This rail stands on edge under the left side of a folding outdoor table and connects the top to its crossed legs. From the top's middle and the batten above it, a hinge axle (8 mm sleeve) sits 147 mm one way and 21 mm down, and a removable 7 mm pin must come to rest 143 mm the other way and 17.5 mm down, entering from below and pushing with 101 N up and 182 N away from the hinge. Three 4 × 45 mm screws hold it to the 12 mm batten, a 19 mm hinge spacer is fixed to its inside face by two 3.5 × 30 mm screws 12 mm either side of the axle, and a button turns on a 3.5 mm screw in its lower edge, 114 mm from the middle on the pin's side; the pin's head leaves 16.5 mm for the rail's thickness, and we make 20,000 a year.

The pin tries to push off the end of the rail, so the slot is the main problem. I lean it 25 degrees, with the closed end further from the hinge. The load then drives the pin inwards with 168 N and presses the far wall with 122 N; an upright slot would give 101 and 182 N. It is 7.5 mm wide, for easy entry.

The rail is acacia, 380 × 35 × 15 mm, with the grain lengthwise. That leaves about 42 mm of wood beyond the slot, and a batten screw 166 mm from the middle passes through it as a tie.

The blank is moulded strip. Routing cuts the slot and the curved ends, and the axle's bore is 8.2 mm. The spacer's pilot holes are blind, 12 mm deep from the inside, so the outside face stays whole there.

The part in FreeCAD (millimetres):

```python
"""Rail left. x runs from the top's middle toward the hinge; y runs down from the slats' underside,
so depths are 12 mm (the batten) more than from the rail's upper edge; the inside face is toward +z."""

from math import atan2, cos, sin
import FreeCAD as App
import Part
from FreeCAD import Vector

EASE = 2  # radius on the edges of battens, rails, spacers and legs
BATTEN_T = 12
RAIL_L = 380
RAIL_W = 35
RAIL_T = 15
RAIL_END, RAIL_CURVE = 15, 30  # flat left at each end, and the length of the curve that leads to it
RAIL_SCREWS = (-166, 0, 166)
HINGE_AT, HINGE_DEPTH = 147, 33
SEAT_AT, SEAT_DEPTH = -143, 29.5  # the pin's place when the table is open
SLOT_W, SLOT_SLANT = 7.5, 25
SPACER_T = 19
SPACER_SCREWS = (-12, 12)  # from the hinge
BUTTON_AT = -114
BUTTON_T = 14
SLEEVE_SEAT = 8.2
WAVE_GAP = 1.25
RAIL_SCREW = (4, 45)
BUTTON_SCREW = SPACER_SCREW = (3.5, 30)
SMALL_PILOT = 2.5
RAIL_CLEAR = 4.5
RECESS_D = 8
RAIL_SINK = 1.5
BUTTON_SINK = 0.5
SPACER_SINK = 0.5
RAIL_EDGE = BATTEN_T + RAIL_W
SPACER_PILOT_DEPTH = SPACER_SINK + SPACER_SCREW[1] - SPACER_T + 0.5
BUTTON_PILOT_DEPTH = BUTTON_SINK + BUTTON_SCREW[1] - BUTTON_T - WAVE_GAP + 1


def screw_hole(screw, clear, sink):
    """Recess, 90 degree seat and clearance hole for a countersunk screw, from y = 0 down."""
    head_r, length = screw  # a head is twice the screw's diameter
    apex = -sink - head_r
    points = [(0, 0), (0, -length), (clear / 2, -length), (clear / 2, apex + clear / 2),
              (RECESS_D / 2, apex + RECESS_D / 2), (RECESS_D / 2, 0), (0, 0)]
    profile = Part.Face(Part.makePolygon([Vector(x, y, 0) for x, y in points]))
    return profile.revolve(Vector(0, 0, 0), Vector(0, 1, 0), 360)


hand = 1

end, hole = RAIL_L / 2, screw_hole(RAIL_SCREW, RAIL_CLEAR, RAIL_SINK)

# the end curves leave the long edge at a tangent
z = -RAIL_T / 2
flat = end - RAIL_CURVE
drop = RAIL_W - RAIL_END
curve_r = (RAIL_CURVE**2 + drop**2) / (2 * drop)
half = atan2(drop, RAIL_CURVE)  # half the angle of the curve
mid_x = flat + curve_r * sin(half)
mid_y = RAIL_EDGE - curve_r * (1 - cos(half))

a = Vector(-flat, RAIL_EDGE, z)
b = Vector(flat, RAIL_EDGE, z)
c = Vector(end, BATTEN_T + RAIL_END, z)
d = Vector(end, BATTEN_T, z)
e = Vector(-end, BATTEN_T, z)
f = Vector(-end, BATTEN_T + RAIL_END, z)
outline = Part.Wire([
    Part.LineSegment(a, b).toShape(),
    Part.Arc(b, Vector(mid_x, mid_y, z), c).toShape(),
    Part.LineSegment(c, d).toShape(),
    Part.LineSegment(d, e).toShape(),
    Part.LineSegment(e, f).toShape(),
    Part.Arc(f, Vector(-mid_x, mid_y, z), a).toShape(),
])
part = Part.Face(outline).extrude(Vector(0, 0, RAIL_T))
part = part.makeFillet(EASE, [edge for edge in part.Edges if edge.BoundBox.ZLength < RAIL_T / 2])

# slot with a round seat, open at the rail's lower edge
a = Vector(-SLOT_W / 2, 0, -RAIL_T)
b = Vector(SLOT_W / 2, 0, -RAIL_T)
c = Vector(SLOT_W / 2, RAIL_W, -RAIL_T)
d = Vector(-SLOT_W / 2, RAIL_W, -RAIL_T)
slot = Part.Face(Part.Wire([
    Part.Arc(a, Vector(0, -SLOT_W / 2, -RAIL_T), b).toShape(),
    Part.LineSegment(b, c).toShape(),
    Part.LineSegment(c, d).toShape(),
    Part.LineSegment(d, a).toShape(),
])).extrude(Vector(0, 0, 2 * RAIL_T))
slot.rotate(Vector(0, 0, 0), Vector(0, 0, 1), -SLOT_SLANT)
slot.translate(Vector(SEAT_AT, SEAT_DEPTH, 0))
part = part.cut(slot)
part = part.cut(Part.makeCylinder(SLEEVE_SEAT / 2, 2 * RAIL_T, Vector(HINGE_AT, HINGE_DEPTH, -RAIL_T)))

for at in RAIL_SCREWS:
    part = part.cut(hole.translated(Vector(at, RAIL_EDGE, 0)))

part = part.cut(Part.makeCylinder(SMALL_PILOT / 2, BUTTON_PILOT_DEPTH,
                                  Vector(BUTTON_AT, RAIL_EDGE, 0), Vector(0, -1, 0)))
for at in SPACER_SCREWS:
    part = part.cut(Part.makeCylinder(SMALL_PILOT / 2, SPACER_PILOT_DEPTH,
                                      Vector(HINGE_AT + at, HINGE_DEPTH, hand * RAIL_T / 2),
                                      Vector(0, 0, -hand)))

result = part
Part.show(result)
```
